This part of a prosthetic knee carries the thigh and turns 125 degrees on a 16 mm axle, in two 22 x 12 needle cups, between fixed pads 40.6 mm apart; 33 mm thrust washers, 1.75 thick, and on the left a 24 x 29 x 2.5 ring magnet go with it. From the axle's axis, square to the part's top, a 36 mm square connector plate (9.9 mm spigot, four M5 screws 23 apart) lies 23 up, and a damper's 12 mm wide eye pushes with 8 kN on an 8 mm pin 23.7 behind and 14.8 up. With the knee straight the top leans back 7 degrees and bumpers give 2 degrees before a 24 mm wide stop, 4.5 below the axis and 19.3 to 28 ahead, takes 150 N m; fully bent, two upright bumpers wait 29 ahead, 28 below and 9.5 either side; 1,200 a year, in sweat and rain.

Everything hangs on one axis, so I mill the head from a single block of 7075-T6. The body is 38 mm wide. A hub of 17.5 mm radius leaves 6.5 mm round the needle cups' bore, but only 4 mm behind it, where the fork cuts into the hub, and a drum of 27 mm radius reaches out over the stop. The drum's flat is cut 2 degrees back, so the bumpers work first and the flat then lies flush on the stop.

Behind, the body narrows to 26 mm and a 12.2 mm fork takes the damper's eye. Each ear is 6.9 mm thick, so 4 kN on the 8 mm hole presses it with 72 MPa. Under the ears a squared heel comes upright at full bend and meets the bumpers flat.

Recesses 0.5 mm deep hold the washers, and a groove under the left one takes the magnet. Five grooves, 2.5 wide and 3 deep, run round the drum's front and end before the stop face, which stays whole.

Bare 7075 pits in sweat, where cracks can then start, so the head gets 10 microns of sealed anodising all over. I cut the cups' bore to 21.98 mm and the pin's holes to 8.01, each 0.01 mm wider, since the layer narrows them by that much. The layer is kept this thin because anodising costs 7075 some fatigue strength, and more as it thickens.

CAD program (build123d, mm):

```python
"""Knee head."""

import functools
import math
from typing import NamedTuple
from build123d import *

HEAD_TILT = 7  # the top leans back when the knee is straight
CRANK, CRANK_RISE = 28, 25  # the rod eye from the knee axis, and its angle above the level
OVERRUN = 2  # degrees that the bumpers give before the head lies on the frame's stop
PAD_D = 33
HEAD_W, HEAD_TOP, HEAD_FRONT, HUB_R, DRUM_R = 38, 23, -18, 17.5, 27
STOP_DROP = 4.5  # the stop of extension lies so far under the axis
EAR_FOOT, EAR_SLOPE, EAR_R = (38.5, 4.5), 35, 8  # the ears' back slopes down to the heel
EAR_W, FORK_W, FORK_X, HEAD_CORNER = 26, 12.2, 15, 2.1
HEEL = [(30, 4.5), (40, 4.5), (44, -4.5), (35, -11), (12, -4)]  # x and z from the axis, knee straight
FLUTES, FLUTE_PITCH, FLUTE_W, FLUTE_DEEP, FLUTE_RUN_OUT, FLUTE_ARC = 5, 5.5, 2.5, 3, 10, (150, 175)  # they run out 2.8 short of the stop's edge
NEEDLE_BEARING_OD = 22
THRUST_SUNK = 0.5
MAGNET, MAGNET_DEEP, MAGNET_PLAY = (24, 29, 2.5), 2.7, 0.05
PIN_D = 8
PLATE_SCREW = 11.5
PILOT_D = 10
PILOT_DEEP = 2.5
LEAD_IN = 0.4
EDGE = 0.3
ANODISED = 0.01  # fitted holes are cut wider by this: of the 10 microns all over, half grows inward from each wall
NEEDLE_SEAT = NEEDLE_BEARING_OD - 0.03 + ANODISED  # R7 once anodised, as a drawn cup wants it in aluminium
PIN_SEAT = PIN_D + ANODISED
SIDES = (-1, 1)
ACROSS = {s: Plane((0, 0, 0), x_dir=(1, 0, 0), z_dir=(0, s, 0)) for s in SIDES}
PITCH = {1.6: 0.35, 2: 0.4, 2.5: 0.45, 3: 0.5, 4: 0.7, 5: 0.8, 6: 1, 8: 1, 24: 1}


def polar(r, angle):
    return r * math.cos(math.radians(angle)), r * math.sin(math.radians(angle))


def in_head(x, z, knee=0):
    """A point given level with the knee at that angle, square to the head's top face."""
    return polar(math.hypot(x, z), math.degrees(math.atan2(z, x)) + HEAD_TILT + knee)


EAR = polar(CRANK, CRANK_RISE + HEAD_TILT)


def bar(d, z0, z1, mode=Mode.ADD):
    with Locations((0, 0, (z0 + z1) / 2)):
        Cylinder(d / 2, abs(z1 - z0), mode=mode)


def bore(d, z0, z1):
    bar(d, z0, z1, Mode.SUBTRACT)


def taper(d0, z0, d1, z1, mode=Mode.SUBTRACT):
    with Locations((0, 0, (z0 + z1) / 2)):
        Cone(*((d0 / 2, d1 / 2) if z1 > z0 else (d1 / 2, d0 / 2)), abs(z1 - z0), mode=mode)


def lead_in(d, z, size=LEAD_IN, sense=1):
    """A chamfer on the mouth of a hole in a face at z that looks toward sense."""
    taper(d, z - sense * size, d + 2 * size, z)


def drill(d, z0, z1):
    """A drilled hole, with the drill's point beyond z1."""
    bore(d, z0, z1)
    taper(d, z1, 0, z1 + math.copysign(0.3 * d, z1 - z0))


def prism(outline, z0, z1, mode=Mode.ADD, place=Plane.XY, draft=0):
    extrude(place.offset(z0) * outline, amount=z1 - z0, dir=place.z_dir, taper=draft, mode=mode)


class Drilling(NamedTuple):
    at: tuple
    along: tuple
    d: float
    depth: float
    tap: float = 0
    tap_depth: float = 0


def tapped(at, along, size, length):
    return Drilling(at, along, round(size - PITCH[size], 2), round(length + 1.6 * PITCH[size], 1), size, length)


def drill_holes(holes):
    for hole in holes:
        with Locations(Plane(hole.at, z_dir=hole.along)):
            drill(hole.d, 0, hole.depth)
            if hole.tap:
                bore(hole.tap, 0, hole.tap_depth)


def inside_corners(outline):
    """The vertices at which an outline turns inward."""
    sides = outline.face().outer_wire().order_edges()
    turns = [(a @ 1, (a % 1).cross(b % 0).Z) for a, b in zip(sides, [*sides[1:], sides[0]])]
    sense = sum((e @ (k / 8)).cross(e @ (k / 8 + 1 / 8)).Z for e in sides for k in range(8))
    return [v for v in outline.vertices() for at, turn in turns if (Vector(v) - at).length < 0.001 and turn * math.copysign(1, sense) < -0.05]


@functools.cache
def head_body():
    """Hub, drum and top block, seen from the left."""
    stop = [in_head(x, -STOP_DROP, -OVERRUN) for x in (-2 * DRUM_R, 0)]
    with BuildSketch() as outline:
        Circle(DRUM_R)
        Polygon(*stop, (0, HEAD_TOP), (-2 * DRUM_R, HEAD_TOP), align=None, mode=Mode.INTERSECT)
        Circle(HUB_R)
        Polygon((HEAD_FRONT, 0), (HUB_R, 0), (HUB_R, HEAD_TOP), (HEAD_FRONT, HEAD_TOP), align=None)
        fillet(inside_corners(outline.sketch_local), HEAD_CORNER)
    return outline.sketch


@functools.cache
def head_ears():
    """The same with the crank's ears and their heel."""
    foot = in_head(*EAR_FOOT)
    crest = (foot[0] - (HEAD_TOP - foot[1]) * math.tan(math.radians(EAR_SLOPE)), HEAD_TOP)
    with BuildSketch() as outline:
        Polygon((FORK_X, HEAD_TOP), (FORK_X, 0), (foot[0], 0), foot, crest, align=None)
        fillet(vertices().sort_by_distance(crest)[0], EAR_R)
        add(head_body())
        Polygon(*[in_head(*p) for p in HEEL[::-1]], align=None)
        fillet(inside_corners(outline.sketch_local), HEAD_CORNER)
    return outline.sketch


def head_holes():
    return [tapped((x * PLATE_SCREW, y * PLATE_SCREW, HEAD_TOP), (0, 0, -1), 5, 10.8) for x in SIDES for y in SIDES]


@functools.cache
def magnet_ring(play=0):
    with BuildSketch() as ring:
        Circle(MAGNET[1] / 2 + play)
        Circle(MAGNET[0] / 2 - play, mode=Mode.SUBTRACT)
    return ring.sketch


half, path = HEAD_W / 2, DRUM_R - FLUTE_DEEP + FLUTE_RUN_OUT
with BuildPart() as head:
    prism(head_body(), -half, half, place=Plane.XZ)
    prism(head_ears(), -EAR_W / 2, EAR_W / 2, place=Plane.XZ)
    with Locations((FORK_X, 0)):
        Box(2 * CRANK, FORK_W, 4 * HEAD_TOP, align=(Align.MIN, Align.CENTER, Align.CENTER), mode=Mode.SUBTRACT)
    for k in range(FLUTES):
        with BuildSketch(Plane.XZ.offset((k - (FLUTES - 1) / 2) * FLUTE_PITCH)):
            SlotArc(Edge.make_circle(path, start_angle=FLUTE_ARC[0], end_angle=FLUTE_ARC[1]), 2 * FLUTE_RUN_OUT)
        extrude(amount=FLUTE_W / 2, both=True, mode=Mode.SUBTRACT)
    for s in SIDES:
        with Locations(ACROSS[s]):
            bore(NEEDLE_SEAT, 0, half)
            bore(PAD_D, half - THRUST_SUNK, half)
            lead_in(NEEDLE_SEAT, half - THRUST_SUNK, EDGE)
        with Locations(ACROSS[s].location * Pos(EAR[0], -s * EAR[1])):
            bore(PIN_SEAT, 0, half)
            lead_in(PIN_SEAT, EAR_W / 2)
    prism(magnet_ring(MAGNET_PLAY), half - THRUST_SUNK - MAGNET_DEEP, half, Mode.SUBTRACT, Plane.XZ)
    bore(PILOT_D, HEAD_TOP - PILOT_DEEP, HEAD_TOP)
    lead_in(PILOT_D, HEAD_TOP)
    drill_holes(head_holes())

result = head.part
```
